This is the visible front of an animatronic face, read from 5 m and at least 200 mm wide. Five a year, indoors. Positions are mm from the centreline / from the eye line, up positive.
- Eyes at ±57.5/0: lids sweep a 46 mm sphere centred 9 behind the front.
- Servo heads pass through: an 11.6 mm boss with a 5.5 mm pip 6 mm off centre. Brows ±36/+49, pip outward; mouth ±31.5/−173, pip upward.
- Chin: 93 wide, top at −178, swings down and back.
- Nose: 4 × 10 mm tabs at −32 and −93. A child may push it with 30 N sideways, 24 mm in front.
- Lip post: M2 at 0/−166.
- Standoffs behind, M3: ±66/+79, ±105.5/−71, ±85/−142.

A flat, white, glossy front with many openings suits 3 mm cast acrylic cut by laser; no mould is needed. It is 225 mm wide and 310 mm high.

The eye holes are 48 mm. Level with the back of the sheet the lid sphere is 44.4 mm across, which leaves 1.8 mm all round. The brow heads get 13 mm rounded squares with a narrower notch for the pip, about 0.7 mm clear. The mouth heads get windows that run out into the chin's opening, since their bosses reach about 5 mm into it.

That opening is 96 mm wide, so the chin has 1.5 mm on each side and 4 mm above.

The nose's slots are 0.2 mm larger than its tabs, for cement. The push twists the sheet with 30 × 24 = 720 N·mm. Half goes to each side, and even a strip only 20 mm wide would see 12 MPa. Six 3.3 mm holes spread the load to the standoffs.

CAD program (CadQuery, mm):

```python
"""Face plate, seen from the front, with its back on the sketch plane.
Heights (z in the names, y in the sketch) count from the table; the eye line is at 304."""

import cadquery as cq

THIN, THICK = 3, 4  # cast acrylic; slots follow the thickness of the batch
PLAY = 0.2  # of a tab in its slot
M2_HOLE, M3_HOLE = 2.2, 3.3
TAB = 10
FACE_TOP, FACE_BOTTOM = 390, 80
NOTCH_HALF, NOTCH_TOP = 48, 130
CHEEK_EDGE = [(91, 160, 120), (112.7, 219, 40), (110.2, FACE_TOP, 42)]  # x, z, radius
JOWL = (79.5, FACE_BOTTOM, 29)
FACE_SCREWS = [(66, 383), (105.5, 233), (85, 162)]
EYE_X, EYE_Z, EYE_HOLE = 57.5, 304, 48
NOSE_TABS = (211, 272)
BROW_X, BROW_Z = 36, 353
BROW_KEYHOLE, BROW_KEYHOLE_CORNER, BROW_PIP = 13, 3, 9.5  # a rounded square, and how far its narrower notch reaches outward from the shaft
LIP_X = 31.5
LIP_WINDOW = 14
LIP_WINDOW_TOP = 138
LIP_PIP = 7
LIP_PIP_TOP = 141
UPPER_POST_Z = 138  # the middle of the upper lip is held on the face, so that it can arch
FACE_STANDOFFS = [(s * x, z) for x, z in FACE_SCREWS for s in (-1, 1)]
SIDES = (-1, 1)


def pair(x, y):
    return [(s * x, y) for s in SIDES]


def symmetric(half):
    """The corners of a right half, from the bottom up, followed by those of the left half."""
    return half + [(-x, *rest) for x, *rest in half[::-1] if x]


def plate(corners):
    """A plate through corners (x, y), or (x, y, radius) where they are rounded."""
    body = cq.Workplane("XY").polyline([c[:2] for c in corners]).close().extrude(THIN)
    for x, y, *radius in corners:
        if radius:
            corner = cq.selectors.NearestToPointSelector((x, y, THIN / 2))
            body = body.edges(corner).fillet(radius[0])
    return body


def rounded(points, width, height, radius):
    """Rounded rectangles about the points, as thick as the plate."""
    return (
        cq.Workplane("XY")
        .pushPoints(points)
        .rect(width, height)
        .extrude(THIN)
        .edges("|Z")
        .fillet(radius)
    )


result = (
    plate(symmetric([(NOTCH_HALF, NOTCH_TOP), (NOTCH_HALF, FACE_BOTTOM, 1), JOWL, *CHEEK_EDGE]))
    .pushPoints(pair(EYE_X, EYE_Z))
    .circle(EYE_HOLE / 2)
    .cutBlind(THIN)
    .pushPoints(FACE_STANDOFFS)
    .circle(M3_HOLE / 2)
    .cutBlind(THIN)
    .pushPoints([(0, UPPER_POST_Z)])
    .circle(M2_HOLE / 2)
    .cutBlind(THIN)
    # keyholes for the heads of the brow and lip servos
    .cut(rounded(pair(BROW_X, BROW_Z), BROW_KEYHOLE, BROW_KEYHOLE, BROW_KEYHOLE_CORNER))
    .cut(rounded(pair(BROW_X + BROW_PIP / 2, BROW_Z), BROW_PIP, LIP_PIP, 1))
    .cut(rounded(pair(LIP_X, NOTCH_TOP), LIP_WINDOW, 2 * (LIP_WINDOW_TOP - NOTCH_TOP), 1))
    .cut(rounded(pair(LIP_X, NOTCH_TOP), LIP_PIP, 2 * (LIP_PIP_TOP - NOTCH_TOP), 1))
    .pushPoints([(0, z) for z in NOSE_TABS])  # slots for the nose
    .rect(THICK + PLAY, TAB + PLAY)
    .cutBlind(THIN)
)
```
